**Job:** carry two speakers and an emergency stop button on the back of a robot's column, and hold the rear shell at the neck.

- Datum: a 5 mm dowel standing out of the rear face of a 40 x 40 mm profile column with an 8 mm T-slot (M5 nuts). Distances run down from the dowel and back from that face.
- Speakers: centred 135 and 195 mm down. Each has a can 41 mm across and 38 mm deep, and M3 screws on a 42 mm square. Their mounting plane lies 48 mm back, so that their gaskets meet the shell.
- Stop button: 68 mm down, same plane, standard 22 mm mounting. Behind this part, its contact block reaches 38 mm towards the column.
- Rear shell: two M4 screws, 32 mm to each side at the dowel's height, clamp it close behind the column.
- Room: inside an 84 mm radius about the column's axis.
- Load: 30 N on the button. 300 a year.

Speakers and button need a plane 48 mm behind the column, while the shell's screws need one close to it. A single 3 mm aluminium strip with four bends gives both: foot, raised face, foot. Laser cutting places every hole in one run.

The face is 76 mm wide, and its corners lie 78 mm from the column's axis, inside the shell. Behind it the 38 mm contact block still clears the column by 7 mm. The upper foot widens to 86 mm to reach the shell's screws, which enter clinched M4 nuts.

Two M5 screws hold the bracket in the slot. The 5.2 mm hole over the dowel sets its height, which a T-slot alone would leave free.

The button sits 32 mm below the upper bend, so 30 N bends the face with about 0.8 N m. Beside the 22.3 mm hole that is 10 MPa, which leaves ample reserve for a hard slap.

The part in CadQuery (millimetres):

```python
"""Back bracket. It carries the speakers and the stop button, and holds the rear half at the neck.

Heights in the constants are above the floor, with the dowel at 780. The part itself starts at its lower end, 264 mm below the dowel;
y runs back from the column's axis, 20 mm ahead of the column's rear face.
"""

import cadquery as cq

SIDES = (1, -1)  # the robot's left, then its right
REAR = (0, 1, 0)
CLEAR = {5: 5.5}  # clearance holes
CLINCH = {3: (4.2, 6.3, 1.5), 4: (5.4, 7.9, 2)}  # shank, body, height
SPEAKER_Z = (585, 645)
SPEAKER_HOLES = 42
STOP_Z = 712
COLUMN = 40
NECK_Z = 780
DOWEL_HOLE = 5.2
BACK_T = 3
RIBS = {"Neck rear rib": (NECK_Z, COLUMN / 2 + BACK_T, 70, 32)}  # height, chord, half width, screw or pin
BACK_Z, BACK_Y, BACK_W, BACK_SCREWS = (516, 546, 744, 792), 68, 76, (527, 761)


def upright(y):
    """A rear-facing workplane; its own y is the height above the floor."""
    return cq.Workplane(cq.Plane(origin=(0, y, -BACK_Z[0]), xDir=(-1, 0, 0), normal=REAR))


def bent_sheet():
    """The bent sheet; the inside radius is one thickness."""
    front, back = COLUMN / 2, BACK_Y
    low, high, top = (z - BACK_Z[0] for z in BACK_Z[1:])
    t, half = BACK_T, BACK_T / 2
    outline = [
        (front, 0), (front, low + half), (back - t, low + half),
        (back - t, high - half), (front, high - half), (front, top),
        (front + t, top), (front + t, high + half), (back, high + half),
        (back, low - half), (front + t, low - half), (front + t, 0),
    ]

    def bends(*depths):
        return lambda e: 1 < e.Center().z < top - 1 and any(abs(e.Center().y - y) < 0.01 for y in depths)

    return (
        cq.Workplane("YZ")
        .polyline(outline)
        .close()
        .extrude(BACK_W / 2, both=True)
        .edges("|X").filter(bends(front, back)).fillet(2 * t)
        .edges("|X").filter(bends(front + t, back - t)).fillet(t)
    )


SPEAKER_SPOTS = [(i * SPEAKER_HOLES / 2, z + k * SPEAKER_HOLES / 2) for z in SPEAKER_Z for k in SIDES for i in SIDES]

z, chord, _, screw = RIBS["Neck rear rib"]
foot, face = upright(chord), upright(BACK_Y)

neck_plate = (
    foot.center(0, z)
    .rect(2 * screw + 22, 2 * (BACK_Z[3] - z))
    .extrude(-BACK_T)
    .edges("|Y")
    .fillet(4)
)

bracket = bent_sheet().union(neck_plate)
bracket = (
    bracket.copyWorkplane(foot)
    .pushPoints([(0, height) for height in BACK_SCREWS]).hole(CLEAR[5], BACK_T)
    .copyWorkplane(foot)
    .pushPoints([(i * screw, z) for i in SIDES]).hole(CLINCH[4][0], BACK_T)
    .copyWorkplane(foot)
    .pushPoints([(0, z)]).hole(DOWEL_HOLE, BACK_T)
    .copyWorkplane(face)
    .pushPoints([(0, height) for height in SPEAKER_Z]).hole(42, BACK_T)
    .copyWorkplane(face)
    .pushPoints(SPEAKER_SPOTS).hole(CLINCH[3][0], BACK_T)
    .copyWorkplane(face)
    .pushPoints([(0, STOP_Z)]).hole(22.3, BACK_T)  # IEC 60947-5-1, 22 mm
)

result = bracket
```
